- Carries the two plain bushes that guide a 30 mm piston rod where it leaves an electric leg.
- Datum: the top face of the leg's end plate. The plate has a recess 42 mm wide and 3 mm deep, a 31 mm hole for the rod, and four M5 threads on a 56 mm circle.
- Each bush is 34 mm outside and 40 mm long. They are a press fit.
- A rubber bellows grips the outside from 63 to 76 mm up; its cuff has a 43 mm bore.
- A tapering cover leaves a radius of 24 mm at 60 mm up.
- The rod's head comes down to 128 mm up.
- Side load about 0.2 kN, mostly the leg's own weight.
- 240 a year.

Two bushes in one bore, cut in one setting, stay in line. That is why this is a single turned piece of 6061-T6, anodised.

The 34 mm bore runs up to a lip 3.7 mm long and 31 mm wide, which traps the bushes from above while the plate's recess traps them below. The room is 80.3 mm for 80 mm of bush, so the flange seats on the plate and not on the plastic.

Outside it is 44 mm. The 43 mm cuff stretches over that, the cover still clears it by about 2 mm, and the wall is 5 mm. The top is 81 mm above the plate, which leaves 47 mm to the rod's head at its lowest.

A spigot of 41.95 mm centres the sleeve in the recess. The flange is 68 mm across and 6 mm thick, with four 5.5 mm holes. At 0.2 kN one bush sees about 0.2 MPa.

The part in build123d (millimetres):

```python
"""Guide sleeve."""

import math
from build123d import *

CLEAR = {3: 3.4, 4: 4.5, 5: 5.5, 6: 6.6, 8: 9, 12: 13}  # clearance holes, by thread
LEAD_IN = 0.5
SPIGOT_H = 3
GUIDE_Z = 807
GUIDE_T = 12
ROD_D = 30
SLEEVE_D, SLEEVE_BORE, SLEEVE_SPIGOT, SLEEVE_FLANGE_D, SLEEVE_FLANGE_T, SLEEVE_PCD, SLEEVE_TOP_Z = 44, 34, 42, 68, 6, 56, 900
BUSH_L, BUSH_FLOAT, ROD_WAY = 40, 0.3, ROD_D + 1  # two bushes lie between the guide plate and the sleeve's lip
UP = Vector(0, 0, 1)


def sin(degrees):
    return math.sin(math.radians(degrees))


def cos(degrees):
    return math.cos(math.radians(degrees))


def spot(point, way=UP, x_dir=None):
    return Plane(point, x_dir=x_dir, z_dir=way).location


def circle(pcd, angles=(45, 135, 225, 315)):
    return [(pcd / 2 * cos(a), pcd / 2 * sin(a)) for a in angles]


def polygon(points, radius=0, coves=()):
    """A closed outline, its corners rounded. coves: (corner, radius) for single corners."""
    area = sum(a[0] * b[1] - b[0] * a[1] for a, b in zip(points, [*points[1:], points[0]]))
    with BuildSketch() as sketch:
        Polygon(*(points if area > 0 else points[::-1]), align=None)
        if radius:
            fillet(sketch.vertices(), radius)
        for point, cove in coves:
            fillet(sketch.vertices().sort_by_distance((*point, 0))[0], cove)
    return sketch.sketch


def turned(outside, inside=None):
    """A round piece about z from its outside and its bore, each a list of (diameter, z) from the bottom up."""
    inside = inside or [(0, outside[0][1]), (0, outside[-1][1])]
    with BuildPart() as part:
        with BuildSketch(Plane.XZ):
            add(polygon([(d / 2, z) for d, z in [*outside, *inside[::-1]]]))
        revolve(axis=Axis.Z)
    return part.part


def shaft(diameter, z0, z1, lead=LEAD_IN):
    return [(diameter - 2 * lead, z0), (diameter, z0 + lead), (diameter, z1 - lead), (diameter - 2 * lead, z1)]


def bore(diameter, z0, z1):
    return shaft(diameter, z0, z1, -LEAD_IN)[:1] + [(diameter, z0 + LEAD_IN), (diameter, z1 - LEAD_IN), (diameter + 2 * LEAD_IN, z1)]


def holes_at(points, z, diameter, depth, way=UP):
    """Blind holes into the face at height z, which looks along way."""
    with BuildPart() as part:
        with Locations(*[spot((x, y, z), way) for x, y in points]):
            Cylinder(diameter / 2, depth, align=(Align.CENTER, Align.CENTER, Align.MAX))
    return part.part


def sleeve_profile():
    foot, top, spigot = BUSH_FLOAT - SPIGOT_H, SLEEVE_TOP_Z - GUIDE_Z - GUIDE_T, SLEEVE_SPIGOT - 0.05
    outside = [*shaft(spigot, foot, 0)[:2], (spigot, 0), *shaft(SLEEVE_FLANGE_D, 0, SLEEVE_FLANGE_T), (SLEEVE_D, SLEEVE_FLANGE_T), *shaft(SLEEVE_D, 0, top, 1)[2:]]
    lip = foot + 2 * BUSH_L
    return outside, [*bore(SLEEVE_BORE, foot, lip)[:2], (SLEEVE_BORE, lip), (ROD_WAY, lip), (ROD_WAY, top)]


with BuildPart() as part:
    add(turned(*sleeve_profile()))
    add(holes_at(circle(SLEEVE_PCD), SLEEVE_FLANGE_T, CLEAR[5], SLEEVE_FLANGE_T), mode=Mode.SUBTRACT)

result = part.part
```
